- Lower side member of a welded machine cabinet. It joins the front post to the rear post and carries one levelling foot.
- Posts: 38.1 mm square tube, with facing sides 623.8 mm apart. The rail is welded to both and closed by them.
- Foot: screws into an upright steel bush of 21.8 mm diameter, 38.1 mm long, to be welded in. Its axis lies 13.9 mm from the rear post's face, on the post's centreline.
- A floor sheet lies on the inner 7 mm of the rail's top; a side panel stands on the outer 15 mm, flush with the posts.
- Load: the 145 kg machine may rock on two feet, so about 710 N up through this one.
- Left and right sides are mirrored. Indoors, coated after welding.
- 300 a year.

The foot's 710 N acts only 13.9 mm from the post, so strength is easy. Square tube of 38.1 x 2 mm in S235 matches the posts' width and welds flush with them. Counting only its two upright walls, 710 x 13.9 / 968 = 10 MPa.

The rail is sawn square to 623.8 mm. A 22 mm hole goes through both the upper and the lower wall, so the bush has 0.2 mm of play for fitting and is then welded at two levels, which keeps the foot from tilting. The bush is as long as the tube is high and ends flush at both faces. The upper weld is ground flush before floor and panel go on, because the panel's flange lies over the bush and the floor sheet ends 1 mm from the hole.

Both ends are shut by the posts, so a 3.4 mm vent at mid length lets hot gas out during welding. It faces into the cabinet. Because the foot's hole passes right through, the same rail turned over serves the other side.

CAD program (CadQuery, mm):

```python
"""Side foot rail. The origin is the rail's middle; x runs toward the rear post, and +y faces into the cabinet."""

import cadquery as cq

CAB_D = 700
TUBE, TUBE_WALL, TUBE_R = 38.1, 2, 3
SHORT_RAIL = CAB_D - 2 * TUBE
REAR_FOOT_Y = 298
BUSH_D = 21.8


def frame_tube(length):
    """Square tube along x, with a vent for welding in the wall that faces +y."""
    bore = TUBE - 2 * TUBE_WALL
    inside = cq.Workplane("XY").box(length, bore, bore).edges("|X").fillet(TUBE_R - TUBE_WALL)
    vent = cq.Workplane("XZ", origin=(0, TUBE / 2, 0)).circle(3.4 / 2).extrude(TUBE_WALL)
    return cq.Workplane("XY").box(length, TUBE, TUBE).edges("|X").fillet(TUBE_R).cut(inside).cut(vent)


rail = frame_tube(SHORT_RAIL).cut(
    cq.Workplane("XY", origin=(REAR_FOOT_Y, 0, -TUBE / 2)).circle((BUSH_D + 0.2) / 2).extrude(TUBE)
)

result = rail
```
